Design the button that a finger presses on the flank of a small drone to switch it on and off.

The flank is a 1.1 mm wall with an opening 8.2 mm wide and 2.6 mm high. The opening's lower edge belongs to a cover fitted later, so until then the button can be laid in from that side. Behind it sits a switch with a plunger 2 mm wide and 1 mm high, 0.3 mm above the opening's middle. The plunger's face is 1.2 mm behind the wall's inner face. It moves 0.25 mm and needs 3.2 N.

The circuit board's edge is 0.9 mm behind the wall's inner face, and its underside is 0.1 mm above the top of the opening. The board can float 0.15 mm sideways.

The button must not fall out, rattle the switch closed or jam under the board. 500,000 a year, used with bare fingers in dry conditions.

The switch's own spring returns the key, so the key needs only to be guided and kept in. It is one PC-ABS moulding, a cap on a wider flange. The flange lies in the core and the cap in the cavity, and no slide is needed. With straight sides the cap, 2.3 mm deep, could stick in the cavity. Cap and flange therefore each narrow by 1 degree a side away from the parting line between them, which takes 0.04 mm a side off the cap's outer end.

The cap is 8 x 2.3 mm where it meets the flange. At rest it leaves 0.1 mm a side across the opening there, and 0.12 mm at the wall's outer face. It stands 1.2 mm proud of the wall. A full press moves it 0.55 mm, so it never sinks flush. A 0.2 mm chamfer softens its edge.

The flange is 10 mm wide behind an 8.2 mm opening and cannot come out. It is 0.9 mm thick, which leaves 0.3 mm before it meets the plunger. That is more than the board's 0.15 mm float, so only a finger closes the switch.

When pressed, the flange passes under the board. It is therefore only 1.9 mm high, lower than the cap, and clears the underside by 0.4 mm.

The part in CadQuery (millimetres):

```python
"""Power key. A cap on a flange that keeps it behind the flank, and is low enough to pass under the board; z points outward.
z = 0 is the flange's back, 0.9 mm behind the wall's inner face while the key is not pressed."""

import cadquery as cq

THIN_WALL = 0.9
TAB_X = (15.1, 16.2)
KEY_SIZE = (8, 2.3)
KEY_OUT = 1.2
KEY_FLANGE = (10, 1.9)
TAPER = 0.0175  # 1 degree of draft a side

key = cq.Workplane("XY")
# Flange and cap have their full size at the parting line between them, and narrow away from it
for (width, height), radius, end in ((KEY_FLANGE, 0.3, 0), (KEY_SIZE, 0.7, THIN_WALL + TAB_X[1] - TAB_X[0] + KEY_OUT)):
    sections = []
    for z in (THIN_WALL, end):
        lean = abs(z - THIN_WALL) * TAPER
        section = cq.Sketch().rect(width - 2 * lean, height - 2 * lean).vertices().fillet(radius - lean).reset()
        sections.append(section.moved(cq.Location(cq.Vector(0, 0, z))))
    key = key.union(cq.Workplane("XY").placeSketch(*sections).loft(ruled=True))
key = key.faces(">Z").edges().chamfer(0.2)

result = key
```
